- Links a hand knob to the rail that shifts a tiller's gearbox between high and low range.
- Datum: the rail's axis, which lies across the machine. Forward and up are positive.
- The rail is 15.94 mm across, with an M8 thread in its end.
- The knob's rod lies parallel to it, 220 mm forward and 175 mm up, with an M6 thread in its end. The rod is 14 mm across and slides through a 15 mm hole in the hood's side, which keeps the arm from swinging round the rail.
- Everything moves 38 mm along the rail. In high range the rail's end comes level with the gearbox's flat wall, and the stroke must stop there.
- Clutch plates, 180 mm across, turn beside the gearbox in the same space. Their axis is 162 mm forward and 36 mm up.
- Two steering rails, each 24 mm across, run through that space too, parallel to the range rail. One is 38 mm forward and 33 mm up, the other 35 mm back and 31 mm down.
- A hirer may pull the knob with 150 N.
- Under the hood: dust and some oil. 300 a year.

A straight arm would pass 72 mm from the clutch's axis, and the plates have a radius of 90 mm. The arm therefore goes up first, to a knee 38 mm forward and 165 mm up, and then forward to the knob. Its edge stays about 30 mm clear of the plates. The upper steering rail is the tightest neighbour: a straight arm would run into it, and this one passes behind it with 29.6 - 15 - 12 = 2.6 mm to spare, so the upright leg can't grow wider on its front side. The lower steering rail is 46.8 - 15 - 12 = 19.8 mm from the arm's round end.

The hand pulls square to the plate, 281 mm from the rail, so thickness matters more than width. With 10 x 30 mm and a 9 mm bolt hole, the section at the rail has 350 mm³. The stress is 150 x 281 / 350 = 120 N/mm², about half of what S235 yields at.

It is laser-cut and drilled in a jig, with no bends. The flat back face meets the gearbox wall squarely, so no separate stop is needed. A 6.6 mm hole takes the knob rod's screw.

CAD program (FreeCAD, mm):

```python
"""Range arm."""

import math
import FreeCAD as App
import Part
from FreeCAD import Vector


def polar(radius, angle, centre=(0, 0)):
    return Vector(centre[0] + radius * math.cos(math.radians(angle)), centre[1] + radius * math.sin(math.radians(angle)), 0)


def bearing_to(a, b):
    return math.degrees(math.atan2(b[1] - a[1], b[0] - a[0]))


def seen_from(origin, point):
    return point[0] - origin[0], point[1] - origin[1]


CLEAR = {6: 6.6, 8: 9, 10: 11, 12: 13.5, 14: 15.5, 16: 17.5}
RANGE_ARM_T = 10
RANGE_ROD = (1070, 480)
RANGE_KNOB = (1290, 655)


def band(a, b, r):
    """The face inside a band drawn tight round two circles of radius r."""
    along = bearing_to(a, b)
    a_right, a_end, a_left = [polar(r, along + turn, a) for turn in (-90, 180, 90)]
    b_right, b_end, b_left = [polar(r, along + turn, b) for turn in (-90, 0, 90)]
    edges = [
        Part.LineSegment(a_right, b_right).toShape(),
        Part.Arc(b_right, b_end, b_left).toShape(),
        Part.LineSegment(b_left, a_left).toShape(),
        Part.Arc(a_left, a_end, a_right).toShape(),
    ]
    return Part.Face(Part.Wire(edges))


def holes(points, d):
    return [Part.makeCylinder(d / 2, RANGE_ARM_T + 2, Vector(x, y, -1)) for x, y in points]


points = [seen_from(RANGE_ROD, p) for p in (RANGE_ROD, (1108, 645), RANGE_KNOB)]
lower, upper = [band(a, b, 15).extrude(Vector(0, 0, RANGE_ARM_T)) for a, b in zip(points, points[1:])]
part = lower.fuse(upper).removeSplitter()
for hole in holes(points[:1], CLEAR[8]) + holes(points[2:], CLEAR[6]):
    part = part.cut(hole)

result = part
Part.show(result)
```
